The pot is the lower half of a stovetop pressure canner. Heights are measured down from its rim, and angles from one side handle. 20,000 a year.

- Holds 96 mm jars, seven to a layer; at least 335 mm deep inside.
- The lid's crowned metal ring wedges in at 15° to the axis, on a line 322.3 mm across, 4 mm down.
- Six bolts with 10 mm eyes swing outward on 5 mm pins: radius 179, 12.5 mm down, at 30° and every 60°. Each pulls up with 2.8 kN.
- Three lid hooks, at every second bolt, must catch on the pot with 2.8 kN each. Their toes lie 7 mm down, at radius 174 to 184, 20 to 32 mm anticlockwise of the bolt.
- Two handle straps, flat over 44 × 18 mm, sit opposite each other at radius 178, with M6 screws 26 mm apart, 9 mm down; 175 N each.
- The lid's arrow lies 59° clockwise of the handle when the lid is locked. The lid drops on and lifts off 6° anticlockwise of there, and a line on the rim must show the place.
- 207 kPa proof; steam at 121 °C; flat stove.

Lugs, pads and a thick rim on a thin vessel call for a casting: A356, gravity die cast mouth down and heat treated to T6. The wall tapers from 6.2 mm near the top to 5.0 at the floor, which gives draft inside and out.

The flat floor governs. At 6 mm it sees 0.75 × 0.207 × 140² / 6² = 85 MPa at proof, about half the T6 yield. It joins the wall with a 10 mm radius and is recessed 1.5 mm, so the pot stands on its outer ring when the floor bulges.

The rim is about 8 mm thick behind the sealing line of the ground cone and runs into the wall with an 18 mm radius. Each lug has a 13 mm fork for the eye and, on its anticlockwise side, a 5.5 mm thick ledge. The ledge's underside is 1.5 mm above the hook's toe, so the lid can lift and leak before it is caught. The pads are milled flat and have blind holes, which leave the vessel unpierced.

CAD program (FreeCAD, mm):

```python
"""Pot. Its origin is on the stove, under the pot's middle, and z runs up: the rim is at POT_H.
The finished pot is turned by POT_TURN, so its side handles lie at 45 and 225 degrees."""

import math
import FreeCAD as App
import Part
from FreeCAD import Vector

CAST_DRAFT = 2
POT_H, FOOT_R, FOOT_EDGE = 354, 154.5, 3.5
NECK_R, NECK_Z = 164.5, 317
RIM_R, SHOULDER_R = 169.5, 18
BORE_R, FLOOR_R, FLOOR_T, FLOOR_FILLET = 159, 149.7, 6, 10
RECESS_R, RECESS_H = 142, 1.5  # under the floor, which sinks 0.7 at 1.03 bar: the pot still stands on its outer ring
FLOOR_Z = RECESS_H + FLOOR_T
POT_TURN = 45  # the pot is cast and machined with its pads on a diagonal, which leaves room for their feeders
SEAL_ANGLE = 15
SEAL_H = 12
SEAL_LEAD = 1
SEAL_Z = POT_H - SEAL_H
PAD_X, PAD_W, PAD_FLARE, PAD_BLEND = 178, 54, 25, 15
STOCK = 2  # machined off the rim and pads
CLAMP_ANGLES = [30 + 60 * i for i in range(6)]
BOLT_R = 179
PIN_Z = 341.5
PIN_D = 5
LUG_R, LUG_W, LUG_H, LUG_FLARE, LUG_BLEND, FORK_W = 190, 25, 19, 24, 5, 13
LEDGE_T, LEDGE_SLANT = 5.5, 15
PIN_BOSS_T, PIN_BOSS_D = 19, 11
ARROW_ANGLE = -59
UNLOCK = 6
INDEX_ANGLE, INDEX_W = ARROW_ANGLE + UNLOCK, 0.8
HOOK_T = 6
HOOK_W = 10
HOOK_BEND = 3
HOOK_R = 179
HOOK_BACK = 38
LEDGE_TIP = HOOK_BACK - HOOK_T - 0.1 - (LUG_R - HOOK_R + HOOK_W / 2) * math.tan(math.radians(LEDGE_SLANT))  # the hook's back stops on the ledge
LEDGE_FLAT, LEDGE_RELIEF = HOOK_BACK - HOOK_T - HOOK_BEND, 2.5  # the ledge bears flat right up to the hook's bend, and is relieved over it
SCREW_D = 6
SCREW_DRILL = 14
STRAP_W = 18
STRAP_SCREWS = 26
GRIP_Z = POT_H - STRAP_W / 2
DRILL_POINT = 118

ORIGIN = Vector(0, 0, 0)
Y_AXIS = Vector(0, 1, 0)
Z_AXIS = Vector(0, 0, 1)


def slope(angle):
    return math.tan(math.radians(angle))


def seal_r(z):
    """Radius of the sealing cone at height z above the stove."""
    return BORE_R + (z - SEAL_Z) * slope(SEAL_ANGLE)


def on_rim(v):
    """The corners where lugs or pads leave the round rim."""
    return abs(math.hypot(v.x, v.y) - RIM_R) < 0.01 and abs(v.y) > 0.01


def flared(r, t0, t1, flare, depth=35):
    """A lug, pad or ledge in plan: its face at r runs from t0 to t1, and it widens toward the rim."""
    grow = depth * slope(flare)
    return [
        Vector(r - depth, t0 - grow, 0),
        Vector(r, t0, 0),
        Vector(r, t1, 0),
        Vector(r - depth, t1 + grow, 0),
    ]


def polygon(points):
    """A flat face inside the given corners."""
    return Part.Face(Part.makePolygon([*points, points[0]]))


def upright(points):
    """A plan extruded from the stove to the top of the pot."""
    return polygon(points).extrude(Vector(0, 0, POT_H))


def round_corners(part, radius, chosen):
    """Fillet the vertical edges whose middle passes the test."""
    edges = [
        e for e in part.Edges
        if abs(e.tangentAt(e.FirstParameter).z) > 0.99 and chosen(e.CenterOfMass)
    ]
    return part.makeFillet(radius, edges)


def turned(part, angle):
    """A part turned about the pot's axis."""
    return part.rotated(ORIGIN, Z_AXIS, angle)


def cast(plan, depth):
    """A plan at the top of the pot, carried down with the casting draft."""
    top = max(plan.Faces, key=lambda f: f.CenterOfMass.z)
    lower = top.makeOffset2D(-depth * slope(CAST_DRAFT), 2).Wires[0]
    return Part.makeLoft([top.OuterWire, lower.translated(Vector(0, 0, -depth))], True, True)


def drilled(d, depth):
    """A blind hole down from z = 0, with the drill's point."""
    down = Vector(0, 0, -1)
    point = Part.makeCone(d / 2, 0, d / 2 / slope(DRILL_POINT / 2), Vector(0, 0, -depth), down)
    return Part.makeCylinder(d / 2, depth, ORIGIN, down).fuse(point)


def ledge_root(e):
    """The short edges under a ledge, where it meets the rim, the lug and the pin boss."""
    c = e.CenterOfMass
    return abs(c.z - (POT_H - LEDGE_T)) < 0.1 and math.hypot(c.x, c.y) < BOLT_R + 3 and e.Length < 15


def pot_body():
    """The pot before its pads are milled and its holes drilled."""
    fork_l = 2 * (LUG_R - RIM_R) - 1
    fork = Part.makeBox(fork_l, FORK_W, POT_H, Vector(LUG_R - fork_l / 2, -FORK_W / 2, 0))
    fork = round_corners(fork, 3, lambda v: True)

    pad = upright(flared(PAD_X + STOCK, -PAD_W / 2, PAD_W / 2, PAD_FLARE))
    lug = upright(flared(LUG_R, -LUG_W / 2, LUG_W / 2, LUG_FLARE))
    rim = Part.makeCylinder(RIM_R, POT_H)
    rim = rim.multiFuse([turned(pad, a) for a in (0, 180)]).removeSplitter()
    rim = round_corners(rim, PAD_BLEND, on_rim)
    rim = rim.multiFuse([turned(lug, a) for a in CLAMP_ANGLES]).removeSplitter()
    rim = round_corners(rim, LUG_BLEND, lambda v: on_rim(v) and abs(v.y) > PAD_W)
    for angle in CLAMP_ANGLES:
        rim = rim.cut(turned(fork, angle))
    rim = round_corners(rim, 2, lambda v: math.hypot(v.x, v.y) > LUG_R)

    plan = upright([
        *flared(LUG_R, FORK_W - 4, LEDGE_TIP, LEDGE_SLANT, 27)[1:],
        Vector(LUG_R - 27, FORK_W - 4, 0),
    ])
    plan = round_corners(plan, 2, lambda v: v.x > LUG_R - 1 and v.y > FORK_W)
    ledge_z = POT_H - LEDGE_T
    relief = polygon([
        Vector(0, LEDGE_FLAT, ledge_z),
        Vector(0, LEDGE_FLAT + 2 * HOOK_BEND, ledge_z),
        Vector(0, LEDGE_FLAT + 2 * HOOK_BEND, ledge_z + LEDGE_RELIEF),
        Vector(0, LEDGE_FLAT + LEDGE_RELIEF, ledge_z + LEDGE_RELIEF),
    ]).extrude(Vector(LUG_R, 0, 0))
    boss_l = PIN_BOSS_T - FORK_W + 3
    boss_h = POT_H - PIN_Z - 1
    boss_top = PIN_BOSS_D / 2
    boss_foot = boss_top - boss_h * slope(CAST_DRAFT)
    pin_boss = Part.makeCylinder(
        PIN_BOSS_D / 2, boss_l, Vector(BOLT_R, PIN_BOSS_T, PIN_Z), Vector(0, -1, 0)
    ).fuse(
        polygon([
            Vector(BOLT_R - boss_foot, PIN_BOSS_T, PIN_Z),
            Vector(BOLT_R + boss_foot, PIN_BOSS_T, PIN_Z),
            Vector(BOLT_R + boss_top, PIN_BOSS_T, PIN_Z + boss_h),
            Vector(BOLT_R - boss_top, PIN_BOSS_T, PIN_Z + boss_h),
        ]).extrude(Vector(0, -boss_l, 0))
    ).removeSplitter()
    ledge = cast(plan, LEDGE_T).cut(relief).fuse(pin_boss).removeSplitter()

    shoulder_z = POT_H - LUG_H
    arc_start = Vector(NECK_R, 0, shoulder_z - SHOULDER_R)
    arc_mid = Vector(
        NECK_R + SHOULDER_R * (1 - math.sqrt(0.5)), 0, shoulder_z - SHOULDER_R * (1 - math.sqrt(0.5))
    )
    arc_end = Vector(NECK_R + SHOULDER_R, 0, shoulder_z)
    outer_top = Vector(NECK_R + 50, 0, shoulder_z)
    outer_foot = Vector(NECK_R + 50, 0, shoulder_z - 50)
    inner_foot = Vector(NECK_R, 0, shoulder_z - 50)
    shoulder = Part.Face(Part.Wire([
        Part.LineSegment(inner_foot, arc_start).toShape(),
        Part.Arc(arc_start, arc_mid, arc_end).toShape(),
        Part.LineSegment(arc_end, outer_top).toShape(),
        Part.LineSegment(outer_top, outer_foot).toShape(),
        Part.LineSegment(outer_foot, inner_foot).toShape(),
    ])).revolve(ORIGIN, Z_AXIS, 360)
    wall = Part.makeCone(FOOT_R, NECK_R, NECK_Z)
    wall = wall.makeFillet(FOOT_EDGE, [e for e in wall.Edges if e.CenterOfMass.z < 0.1])
    pot = cast(rim, POT_H - NECK_Z).cut(shoulder).fuse(wall)
    for angle in CLAMP_ANGLES:
        pot = pot.fuse(turned(ledge, angle))
    pot = pot.removeSplitter()
    pot = pot.makeFillet(1.5, [e for e in pot.Edges if ledge_root(e)])

    lip = POT_H - SEAL_LEAD
    room = polygon([
        Vector(0, 0, FLOOR_Z),
        Vector(FLOOR_R, 0, FLOOR_Z),
        Vector(BORE_R, 0, SEAL_Z),
        Vector(seal_r(lip), 0, lip),
        Vector(seal_r(lip) + SEAL_LEAD, 0, POT_H),
        Vector(0, 0, POT_H),
    ]).revolve(ORIGIN, Z_AXIS, 360)
    room = room.makeFillet(FLOOR_FILLET, [e for e in room.Edges if e.CenterOfMass.z < FLOOR_Z + 0.1])
    recess = Part.makeCylinder(RECESS_R, RECESS_H)
    index_side = INDEX_W / math.sqrt(2)
    index_h = 2 * (POT_H - NECK_Z)
    index = (
        Part.makeBox(index_side, index_side, index_h, Vector(-index_side / 2, -index_side / 2, -index_h / 2))
        .rotated(ORIGIN, Z_AXIS, 45)
        .rotated(ORIGIN, Y_AXIS, CAST_DRAFT)
        .translated(Vector(RIM_R, 0, POT_H))
    )
    return pot.cut(room).cut(recess).cut(turned(index, INDEX_ANGLE))


pot = turned(pot_body(), POT_TURN)

pin_hole = Part.makeCylinder(PIN_D / 2, 50, Vector(BOLT_R, -25, PIN_Z), Y_AXIS)
for angle in CLAMP_ANGLES:
    pot = pot.cut(turned(pin_hole, POT_TURN + angle))

milled = Part.makeBox(2 * STOCK, 2 * PAD_W, 2 * LUG_H, Vector(PAD_X, -PAD_W, GRIP_Z - LUG_H))
screw_hole = drilled(SCREW_D, SCREW_DRILL).rotated(ORIGIN, Y_AXIS, 90)
for angle in (POT_TURN, POT_TURN + 180):
    pot = pot.cut(turned(milled, angle))
    for y in (-STRAP_SCREWS / 2, STRAP_SCREWS / 2):
        pot = pot.cut(turned(screw_hole.translated(Vector(PAD_X, y, GRIP_Z)), angle))

result = pot
Part.show(result)
```
